Design the body-side half of a robot leg's gear case, which also holds the motor within the leg's pivot. In mm from the pivot axis in the seam (x to the wheel, y up, z outward), the motor's face is at z −10.5: 24.2 across, flats 18.3 apart facing ±y, 33.3 long with tabs, 6.2 boss, M2 holes at x ±6; 2.5 mm gear pins start at (15.3, 2.4, −9.4) and (33.1, −0.5, −11), with gear backs at z −6.7 and −3.7, and a 4 mm axle ends at (47.8, −5.3, −0.3). The outer half brings 2 mm pegs at (−15.1, 0) and (39.9, −19.1) and 2.6 mm screws at (−7, ±13), and takes a third such screw from this half at (64.6, −8); a 28 mm sleeve covers z −10.5 to −45.4, with screws at (±3.6, 11.8), a 5 × 2.7 mm plug passes the motor, the wheel pushes 118 N at z 28.5, and 20,000 are needed yearly.

The motor is longer than the case is deep, so it hangs behind the floor in a barrel, and the barrel doubles as the leg's pivot. I mould both in one piece of ABS with 1.6 mm walls, though draft on both faces thins the barrel's wall to 0.9 mm at its open end.

The barrel is 27.8 mm outside and 24.5 inside where it meets the floor, close round the motor. The wheel's 118 N acts 39 mm from its foot. With a section modulus of 837 mm³ that is about 5.5 MPa in bending, twist adds about 3 MPa of shear, and a 0.8 mm fillet eases the corner.

The two sleeve screws need bosses. I run them along the barrel in the space over one motor flat, where they also key the sleeve. The space over the other flat takes a 5.6 × 3.1 mm slot for the plug.

The pin holes are blind, so the closed case traps the pins, and their bosses end 0.15 mm behind the gears. A 3.2 mm post stands 0.2 mm behind the axle and limits its inward travel.

CAD program (FreeCAD, mm):

```python
"""Inner shell A."""

import math
import FreeCAD as App
import Part
from FreeCAD import Vector

DRAFT = 0.6  # degrees, on every moulded wall
LEAD_IN = 0.3
LEG_W, LEG_END_R, LEG_WALL, LEG_EDGE, LEG_BEND = 34.8, 17.7, 1.6, 0.6, 15
LEG_FILLET, ROOT_FILLET = LEG_WALL / 2, LEG_WALL / 4  # inside corners between walls, and at the foot of a boss
INNER_Z = -10.5
DRUM_D = 36.6
EARS, EAR_D = [(-7, 13), (-7, -13)], 8.8
TAIL_R, TAIL_ANGLE, TAIL_D = 17, -9, 7.6
SEAT_D, SEAT_Z = 5.2, 2  # counterbores of the case screws
PEG_D, PEG_L, PEG_BOSS_D = 2, 3, 4.2
BUMP_D = 5.4
INNER_BUMP_H = 2.5
BARREL_D, BARREL_BORE, BARREL_Z = 27.8, 24.5, -45.4
KEYS, KEY_D = [(-3.6, 11.8), (3.6, 11.8)], 5  # screw bosses along the barrel, which key the sleeve
LEAD_HOLE, LEAD_SLOT = (0, -10.55), (5.6, 3.1, 0.6)  # beside the motor; it passes the encoder's plug
THRUST_D, THRUST_OFFSET, THRUST_PLAY = 3.2, 2.1, 0.2  # post behind the axle, off its centre to clear the second gear
MODULE = 0.5
PINION_TEETH, FIRST_TEETH, SECOND_TEETH, OUTPUT_TEETH = 12, 50, 60, 50
MESH_ANGLES = (9, -9.5, -18)  # lines of centres, from the motor to the axle
FIRST_Z = (-6.7, -4.5, 0.5)  # back of the wheel, its face, end of the pinion
SECOND_Z = (-3.7, -1, 7.1)
OUTPUT_Z = (-0.3, 7, 9.1)  # back, face, end of the hub
END_PLAY = 0.15
PIN_D = 2.5
FIRST_PIN, SECOND_PIN = (-9.4, 18), (-11, 22)  # where it starts, length
MOTOR_BOSS_D = 6.2
MOTOR_SCREWS = [(-6, 0), (6, 0)]
AXLE_Z = (OUTPUT_Z[0], 48.1)
SMALL_SCREW = (2.2, 6.5, 4.2, 1.8)
CASE_SCREW = (2.6, 8, 4.9, 2.15)
SMALL_PILOT = 1.7
CASE_PILOT = 2.05
CASE_HOLE = 2.9
MOTOR_HOLE = 2.2


def polar(at, radius, angle):
    return at[0] + radius * math.cos(math.radians(angle)), at[1] + radius * math.sin(math.radians(angle))


FIRST_AT = polar((0, 0), MODULE * (PINION_TEETH + FIRST_TEETH) / 2, MESH_ANGLES[0])
SECOND_AT = polar(FIRST_AT, MODULE * (PINION_TEETH + SECOND_TEETH) / 2, MESH_ANGLES[1])
AXLE_AT = polar(SECOND_AT, MODULE * (PINION_TEETH + OUTPUT_TEETH) / 2, MESH_ANGLES[2])
TAIL_AT = polar(AXLE_AT, TAIL_R, TAIL_ANGLE)
THRUST_AT = polar(AXLE_AT, THRUST_OFFSET, MESH_ANGLES[2])
PEGS = [(-15.1, 0), polar(AXLE_AT, 15.9, -120)]


def outline_wire(arcs, z, inset=0):
    """Joins arcs (centre, radius, first and last angle of the outward normal) by lines; hollow arcs have a negative radius."""
    points = [[Vector(*polar(at, radius - inset, angle), z) for angle in (first, (first + last) / 2, last)]
              for at, radius, first, last in arcs]
    edges = []
    for previous, current in zip(points[-1:] + points[:-1], points):
        if previous[2].distanceToPoint(current[0]) > 1e-6:
            edges.append(Part.LineSegment(previous[2], current[0]).toShape())
        edges.append(Part.Arc(*current).toShape())
    return Part.Wire(edges)


def tapered(arcs, start, end, draft=DRAFT):
    """An outline drawn from height start to end, narrowing on the way."""
    inset = abs(end - start) * math.tan(math.radians(draft))
    return Part.makeLoft([outline_wire(arcs, start), outline_wire(arcs, end, inset)], True, True)


def posts(places, d, start, end, draft=DRAFT, seam=0):
    """Round posts or pins, d across at height start, narrowing toward end. Their seams face the angle seam."""
    length = abs(end - start)
    tip = d / 2 - length * math.tan(math.radians(draft))
    low, high = (d / 2, tip) if end > start else (tip, d / 2)
    solids = []
    for at in places:
        base = Vector(*at, min(start, end))
        post = Part.makeCone(low, high, length, base) if draft else Part.makeCylinder(d / 2, length, base)
        post.rotate(base, Vector(0, 0, 1), seam)
        solids.append(post)
    return solids


def lead_in(places, d, mouth, way, size=LEAD_IN):
    """Chamfers of holes that run up (way 1) or down (-1) from the height of their mouths."""
    return posts(places, d + 2 * size, mouth, mouth + way * 2 * size, 45)


def rims(part, z, places, d):
    """The round edges at height z, about d across, that lie round the places."""
    return [
        edge for edge in part.Edges
        if any(all(abs(v.Z - z) < 0.01 and abs(2 * math.hypot(v.X - x, v.Y - y) - d) < 0.6 for v in edge.Vertexes)
               for x, y in places)
    ]


def nook(radius, ear_radius, gap, size=2):
    """Where a fillet between a round and its ear lies, as angles from their line of centres, seen from each centre."""
    x = ((radius + size) ** 2 + gap ** 2 - (ear_radius + size) ** 2) / (2 * gap)
    y = math.sqrt((radius + size) ** 2 - x ** 2)
    return math.degrees(math.atan2(y, x)), math.degrees(math.atan2(y, x - gap))


def leg_outline(inset=0):
    """The gear case: straight from the pivot, then bent down to the drum. The outer outline has the screws' ears."""
    half, radius = LEG_W / 2 - inset, DRUM_D / 2 - 0.1 - inset
    end_r, ear_r = LEG_END_R - inset, EAR_D / 2 - inset
    top, bottom = (polar(AXLE_AT, radius, turn - LEG_BEND) for turn in (90, -90))
    knees = [(p[0] - (y - p[1]) / math.tan(math.radians(LEG_BEND)), y) for p, y in ((top, half), (bottom, -half))]
    reach = 10 / math.cos(math.radians(LEG_BEND / 2))
    upper_knee = polar(knees[0], -reach, 90 - LEG_BEND / 2)
    lower_knee = polar(knees[1], reach, -90 - LEG_BEND / 2)
    ear = math.degrees(math.atan2(EARS[0][1], EARS[0][0]))
    if inset:
        far = 0
        leg_end = [((0, 0), end_r, ear, 360 - ear)]
        drum = [(AXLE_AT, radius, -90 - LEG_BEND, 90 - LEG_BEND)]
    else:
        near, far = nook(end_r, ear_r, math.hypot(*EARS[0]))
        leg_end = [
            (polar((0, 0), end_r + 2, ear + near), -2, ear + far, ear + near),
            ((0, 0), end_r, ear + near, 360 - ear - near),
            (polar((0, 0), end_r + 2, -ear - near), -2, -ear - near, -ear - far),
        ]
        tail_near, tail_far = nook(radius, TAIL_D / 2, TAIL_R)
        before, after = TAIL_ANGLE - tail_near, TAIL_ANGLE + tail_near
        drum = [
            (AXLE_AT, radius, -90 - LEG_BEND, before),
            (polar(AXLE_AT, radius + 2, before), -2, before, TAIL_ANGLE - tail_far),
            (TAIL_AT, TAIL_D / 2, TAIL_ANGLE - tail_far, TAIL_ANGLE + tail_far),
            (polar(AXLE_AT, radius + 2, after), -2, TAIL_ANGLE + tail_far, after),
            (AXLE_AT, radius, after, 90 - LEG_BEND),
        ]
    return (
        leg_end
        + [(EARS[1], ear_r, -ear - far, -90), (lower_knee, -10, -90, -90 - LEG_BEND)]
        + drum
        + [(upper_knee, 10, 90 - LEG_BEND, 90), (EARS[0], ear_r, 90, ear + far)]
    )


def case(end):
    """One half of the gear case as a solid, from the seam to the face at end."""
    half = tapered(leg_outline(), 0, end)
    return half.makeFillet(LEG_EDGE, [e for e in half.Edges if all(abs(v.Z - end) < 0.01 for v in e.Vertexes)])


def inner_room():
    floor = INNER_Z + LEG_WALL
    room = tapered(leg_outline(LEG_WALL), 0, floor)
    room = room.cut(
        posts(EARS, EAR_D - 1, 0, floor, -DRAFT, 180)
        + posts([TAIL_AT], TAIL_D, 0, floor, -DRAFT)
        + posts(PEGS, PEG_BOSS_D, 0, floor, -DRAFT, -140)
    )
    # all edges but those at the mouth: they are the moulding's inside corners
    room = room.makeFillet(LEG_FILLET, [e for e in room.Edges if abs(e.CenterOfMass.z) > 0.01])
    room = room.cut(
        posts([FIRST_AT], BUMP_D, FIRST_Z[0] - END_PLAY, floor, -DRAFT)
        + posts([SECOND_AT], BUMP_D, SECOND_Z[0] - END_PLAY, floor, -DRAFT, 90)
        + posts([THRUST_AT], THRUST_D, AXLE_Z[0] - THRUST_PLAY, floor, -DRAFT)
    )
    room = room.makeFillet(ROOT_FILLET, rims(room, floor, [FIRST_AT, SECOND_AT], BUMP_D) + rims(room, floor, [THRUST_AT], THRUST_D))
    x, foot = SECOND_AT[0], 0.5 + 2.8 * math.tan(math.radians(DRAFT))
    profile = [(x - 0.5, floor + 2.8), (x + 0.5, floor + 2.8), (x + foot, floor), (x - foot, floor), (x - 0.5, floor + 2.8)]
    rib = Part.Face(Part.makePolygon([Vector(px, -LEG_W, pz) for px, pz in profile])).extrude(Vector(0, 2 * LEG_W, 0))
    return room.cut(rib)


def make_inner_shell_a():
    # the barrel's seams lie under a key
    seam = math.degrees(math.atan2(KEYS[1][1], KEYS[1][0]))
    bore = posts([(0, 0)], BARREL_BORE, INNER_Z, BARREL_Z, -DRAFT, seam)[0]
    barrel = posts([(0, 0)], BARREL_D, INNER_Z, BARREL_Z, DRAFT, seam)[0].cut(bore)

    # it runs out through the fillets on both sides of the floor
    length, width, corner = LEAD_SLOT
    slot = Part.makeBox(length, width, LEG_WALL + 3 * LEG_FILLET,
                        Vector(LEAD_HOLE[0] - length / 2, LEAD_HOLE[1] - width / 2, INNER_Z - 2 * LEG_FILLET))
    slot = slot.makeFillet(corner, [e for e in slot.Edges if e.BoundBox.ZLength > 1])
    slot = slot.cut(barrel)

    shell = case(INNER_Z).cut(inner_room())
    shell = shell.fuse(barrel)
    shell = shell.makeFillet(LEG_FILLET, [edge for d in (BARREL_D, BARREL_BORE) for edge in rims(shell, INNER_Z, [(0, 0)], d)])
    shell = shell.fuse(
        posts(KEYS[:1], KEY_D, INNER_Z, BARREL_Z, DRAFT, 180)
        + posts(KEYS[1:], KEY_D, INNER_Z, BARREL_Z)
        + posts([SECOND_AT], BUMP_D, INNER_Z, INNER_Z - INNER_BUMP_H, 3)
    ).removeSplitter()
    shell = shell.cut(posts([(0, 0)], MOTOR_BOSS_D + 0.1, INNER_Z, INNER_Z + LEG_WALL, 0)
                      + posts(MOTOR_SCREWS, MOTOR_HOLE, INNER_Z, INNER_Z + LEG_WALL, 0))
    shell = shell.cut(slot)
    shell = shell.cut(
        posts(KEYS, SMALL_PILOT, BARREL_Z, BARREL_Z + SMALL_SCREW[1])
        + posts([FIRST_AT], PIN_D + 0.02, FIRST_PIN[0], 0, -DRAFT)
        + posts([SECOND_AT], PIN_D + 0.02, SECOND_PIN[0], 0, -DRAFT)
        + posts(EARS, CASE_PILOT, 0, -CASE_SCREW[1])
        + posts(PEGS, PEG_D + 0.1, 0, -2 * PEG_L)
    )
    for places, d, mouth in ((PEGS, PEG_D + 0.1, 0), ([FIRST_AT], PIN_D, FIRST_Z[0] - END_PLAY), ([SECOND_AT], PIN_D, SECOND_Z[0] - END_PLAY)):
        shell = shell.cut(lead_in(places, d, mouth, -1))
    shell = shell.cut(posts([TAIL_AT], CASE_HOLE, 0, -SEAT_Z, 0))
    shell = shell.cut(posts([TAIL_AT], SEAT_D, -SEAT_Z, INNER_Z, -DRAFT))
    return shell


result = make_inner_shell_a()
Part.show(result)
```
